- Insulating ring round the mouth of an 1100 °C muffle furnace; the door's plug seals against it.
- Datum: chamber axis, and the rear face of the steel mouth frame, with depth counted towards the rear.
- Mouth frame: 1.5 mm thick, window 230 mm square. It holds the board from the front.
- Door plug: fibre board, 218 mm square, pressed on with 85 N. It seals at depth -3.5 mm. Its 136 mm square nose enters the 150 mm square chamber.
- Casing: 331 mm wide and 310.5 mm high inside.
- Behind, the outer insulation starts at depth 21.5 mm, more than 115 mm from the axis on every side. The inner boards start at 36.5 mm.
- Four screw tips reach 6.5 mm in from the casing's side walls, at depth 10.5 mm and heights -109 and +135 mm.
- No straight gap may run from the chamber to the steel.
- Yearly need: 400.

This board meets the chamber's heat, the door and the steel casing at once. I use fibre board of the 1430 °C grade, as it faces an 1100 °C chamber. It is cut on a router, because both faces are stepped.

In front, a 228 mm square ring stands 3.5 mm proud and passes the frame's window with 1 mm to spare. The seal is then fibre on fibre, 2 mm ahead of the steel. The plug bears on a band 34 mm wide: 85 N / (218² - 150²) mm² is about 3.4 kPa, which is gentle for a soft board. The shoulder round the ring lies behind the frame and is trapped there.

At the back, a 230 mm square step reaches 15 mm in between the outer boards. A gap from the chamber must turn twice before it reaches the casing.

The mouth's corners have a 3.5 mm radius, since a router cutter cannot leave them sharp. Half-round notches of 8 mm radius clear the screw tips.

The part in CadQuery (millimetres):

```python
"""Front board. The chamber's axis is the y axis, and y runs towards the rear; the mouth frame's rear face (depth 0) is at y = 23.5."""

import cadquery as cq

BOTH = (-1, 1)

T = 1.5
AXIS_Z = 345
MOUTH, RING = 75, 114  # half widths of the mouth and of the sealing face
MOUTH_R = 3.5
SEAL_Y = 20
FRAME_Y = 22
BACKUP_Y, WALLS_Y = 45, 60  # the two layers meet the front board in a step, so that no joint runs through to the steel
LINING_X, LINING_Z = 165, 155  # half sizes
HEATER_T = 25
LINER_T = 15
HEARTH_T = 40
HOT_X = MOUTH + HEATER_T
HOT_Z = MOUTH + HEARTH_T
LINER_X = HOT_X + LINER_T


def facing(y):
    """The upright plane at y, seen from the front."""
    return cq.Workplane("XZ", origin=(0, y, 0))


NOTCH_R = 8
NOTCHES = [(s * LINING_X, z - AXIS_Z) for s in BOTH for z in (236, 480)]  # room for the screws' tips

board = facing(BACKUP_Y).rect(2 * LINING_X, 2 * LINING_Z).extrude(BACKUP_Y - FRAME_Y - T)
board = board.union(facing(BACKUP_Y).rect(2 * RING, 2 * RING).extrude(BACKUP_Y - SEAL_Y))
board = board.union(facing(WALLS_Y).rect(2 * LINER_X, 2 * HOT_Z).extrude(WALLS_Y - BACKUP_Y))

mouth = facing(WALLS_Y).rect(2 * MOUTH, 2 * MOUTH).extrude(WALLS_Y).edges("|Y").fillet(MOUTH_R)
notches = facing(WALLS_Y).pushPoints(NOTCHES).circle(NOTCH_R).extrude(WALLS_Y)

result = board.cut(mouth).cut(notches)
```
